- Lower joint of a drop-out fuse holder: it swings in a hinge, carries the fuse tube on a toggle, and passes 100 A. 20,000 a year, outdoors.
- Datum: pivot axis and centre plane, fuse closed.
- Hinge: open 11.5 mm pockets in cheeks 62 mm apart inside, 70 mm outside. Tracks of 16.8 mm radius begin 27 mm from centre. Captive for 110 degrees of swing, free to lift out at 145.
- Tube ferrule: 4 mm pin 5 mm forward and 34 mm up, ears 16 mm apart, rear face 7 mm forward. Folds 85 degrees.
- Plunger, 18.5 mm up, pushes the ferrule over 9 mm, with 115 N at first and 6 N at the end: spring 10 x 19 mm, head 10 x 2 mm; a ferrule pip enters 2 mm. Its 6 mm shank runs out at the back, where a clip meets the trunnion 26 mm behind the ferrule's rear face and ends the stroke.
- Two contact fingers, 14 mm behind, 20.5 mm either side; pressure must fade on opening.
- Ejector: 16 mm wide, on a 4 mm pin along the pivot axis, flips 60 degrees. Its spring, of 1.4 mm wire, is coiled round the pin and rests an upright leg against the trunnion, 4.7 mm behind the axis.
- Fuse tail: M8 stud behind. Hook prong: 12 mm.
- Load: 296 N down.

Pivots, contact faces, toggle knuckle and lifting eye must keep their places to each other and share one current path, so I cast them as one piece. Investment casting gives these shapes; bores and pin holes are drilled. Brass conducts, and silver plating keeps the contact faces good.

The contact faces are round cams of 10 mm radius, set 5 mm off the pivot. They press the fingers when closed and turn away from them on opening.

At each end a sector of 16.5 mm radius runs under the hinge's track with 0.3 mm to spare. Recoil cannot lift the holder out of the open pockets, but well open the sectors have turned far enough to let it go.

The plunger's bore is 10.4 mm wide and 19 + 2 + 2 = 23 mm deep. The plunger's head leaves it on firing, so the mouth is countersunk to 12 mm to lead it back.

A heel beside the toggle pin ends the fold at 85 degrees. The eye is 19 mm, roomy for a 12 mm prong.

The part in build123d (millimetres):

```python
"""Trunnion."""

from math import cos, radians, sin
from build123d import *

RIVET_PLAY = 0.2
HINGE_T = 4
TOGGLE = Vector(5, 34)
HINGE_W = 70
PIVOT_D = 11
PIVOT_L = HINGE_W + 2
SECTOR_R, SECTOR_FROM, SECTOR_TO = 16.5, 75, 250
TRACK_GAP = 54
CAM, CAM_R, CAM_L = (-4, 3), 10, HINGE_W - 2 * HINGE_T - 0.8  # the contacts press on it for the first 40 degrees of swing
STUD, STUD_TILT, STUD_BOSS_L, BLOCK_BACK, BLOCK_W = (-36, 0, 1.5), 20, 12, -15, 26
KNUCKLE_R = 7.5
FORK_W = 16
PIN_HOLE = 4.1
BUTT_X = 7
FOLD = 85
KICK_SPRING = dict(wire=1.6, outer=10, active_coils=8, free_length=28.5, fitted_length=19)  # folds the freed toggle
PLUNGER_D = 6
PLUNGER_HEAD_H = 2
KICK_PIP_H = 2
KICK_Z, KICK_BORE, KICK_DEPTH = 18.5, 10.4, KICK_PIP_H + PLUNGER_HEAD_H + KICK_SPRING["fitted_length"]
KICK_MOUTH = 12  # a countersink leads the plunger's head back into the bore
KICK_BOSS_D = 15
KICK_BOSS_L = KICK_DEPTH + 3
EJECTOR_FLOOR = -5.8
EJECTOR_TAIL = 12
FLIP = 60
SIDE_PLAY = 0.3
ANVIL_Z = EJECTOR_TAIL * sin(radians(FLIP)) + EJECTOR_FLOOR * cos(radians(FLIP))
FLIP_WIRE = 1.4
FLIP_R = 4
FLIP_BACK_LEG = 10.5
LEG_WALL = -FLIP_R - FLIP_WIRE / 2
EJECTOR_ROOM = [(-20, -20), (20, -20), (20, FLIP_BACK_LEG + 1), (LEG_WALL, FLIP_BACK_LEG + 1), (LEG_WALL, ANVIL_Z), (-20, ANVIL_Z)]
UP, DOWN = (Align.CENTER, Align.CENTER, Align.MIN), (Align.CENTER, Align.CENTER, Align.MAX)
CUT = Mode.SUBTRACT
STUD_PLACE = Pos(STUD) * Rot(0, STUD_TILT, 0)
KICK_PLACE = Pos(BUTT_X, 0, KICK_Z) * Rot(0, 90, 0)


def rounded_line(corners, close=False):
    radii = [c[2] if len(c) > 2 else 0 for c in map(tuple, corners)]
    with BuildLine(mode=Mode.PRIVATE) as line:
        FilletPolyline([tuple(c)[:2] for c in corners], radius=radii if close else radii[1:-1], close=close)
    return line.wire()


def outline(corners):
    face = Face(rounded_line(corners, close=True))
    return face if face.normal_at().Z > 0 else -face


def prism(corners, width):
    """An outline in XZ, drawn out evenly to both sides."""
    return Solid.extrude(Plane.XZ.offset(width / 2) * outline(corners), (0, width, 0))


def turned(corners):
    return Solid.revolve(Plane.XZ * outline(corners), 360, Axis.Z)


def cross_bar(at, d, length):
    """A cylinder along Y through (x, z)."""
    x, z = tuple(at)[:2]
    return Solid.make_cylinder(d / 2, length, Plane((x, -length / 2, z), z_dir=(0, 1, 0)))


def drilled(d, depth):
    """A hole from z = 0 downward, with the drill's point."""
    return turned([(0, 0), (d / 2, 0), (d / 2, -depth), (0, -depth - 0.3 * d)])


EYE, EYE_D, EYE_HOLE = Pos(-24, 0, 35) * Rot(0, -18, 0), 27, 19
holes = True

shelf = KNUCKLE_R + 0.5
heel = [TOGGLE + Vector(p).rotate(Axis.Z, FOLD) for p in ((0, 0), (0, 1 - shelf), (1, -shelf), (5.5, -shelf), (7, 0))]  # ends the fold
with BuildPart() as trunnion:
    add(prism([(-41, 8), (-29, 3), (-20, ANVIL_Z), (BUTT_X, ANVIL_Z), (BUTT_X, 34), (-2, 37), (-12, 40.7, 6), (-37, 32.6, 5)], 12))
    add(prism([(-36, 13, 2), (BLOCK_BACK, 13), (-2, 22), (-2, 33, 2), (-12, 37, 3), (-34, 29.9, 2)], 12), mode=CUT)
    with Locations(EYE):
        Cylinder(EYE_D / 2, 4)
    with Locations(EYE.position):
        Cylinder(EYE_HOLE / 2, 12, mode=CUT)
    with Locations(STUD_PLACE):
        Cylinder(8, STUD_BOSS_L, align=UP)
    add(prism([(BLOCK_BACK, CAM[1]), (BUTT_X - 1, CAM[1]), (BUTT_X, 12), (BUTT_X, 24.5, 2), (BLOCK_BACK, 20.5, 3)], BLOCK_W))
    add([cross_bar(TOGGLE, 2 * KNUCKLE_R, FORK_W - 2 * SIDE_PLAY), prism(heel, FORK_W - 2 * SIDE_PLAY)])
    add([cross_bar(CAM, 2 * CAM_R, CAM_L), cross_bar((0, 0), PIVOT_D, PIVOT_L)])
    with BuildSketch(Plane.XZ.offset(TRACK_GAP / 2), Plane.XZ.offset(-CAM_L / 2)) as sectors:
        with BuildLine():
            rim = CenterArc((0, 0), SECTOR_R, SECTOR_FROM, SECTOR_TO - SECTOR_FROM)
            Polyline(rim @ 1, (0, 0), rim @ 0)
        make_face()
        fillet(sectors.vertices().sort_by_distance((0, 0))[1:], 2)
    extrude(amount=(CAM_L - TRACK_GAP) / 2)
    with Locations(KICK_PLACE):
        Cylinder(KICK_BOSS_D / 2, KICK_BOSS_L, align=DOWN)
    add(prism(EJECTOR_ROOM, FORK_W + 2 * SIDE_PLAY), mode=CUT)
    if holes:
        add([cross_bar(at, PIN_HOLE, PIVOT_L) for at in ((0, 0), TOGGLE)], mode=CUT)
        with Locations(STUD_PLACE):
            Cylinder(8 / 2, STUD_BOSS_L + 4, align=UP, mode=CUT)
        with Locations(KICK_PLACE):
            add([drilled(KICK_BORE, KICK_DEPTH), drilled(PLUNGER_D + RIVET_PLAY, KICK_BOSS_L)], mode=CUT)
            Cone(0, KICK_MOUTH / 2, KICK_MOUTH / 2, align=DOWN, mode=CUT)

result = trunnion.part
```
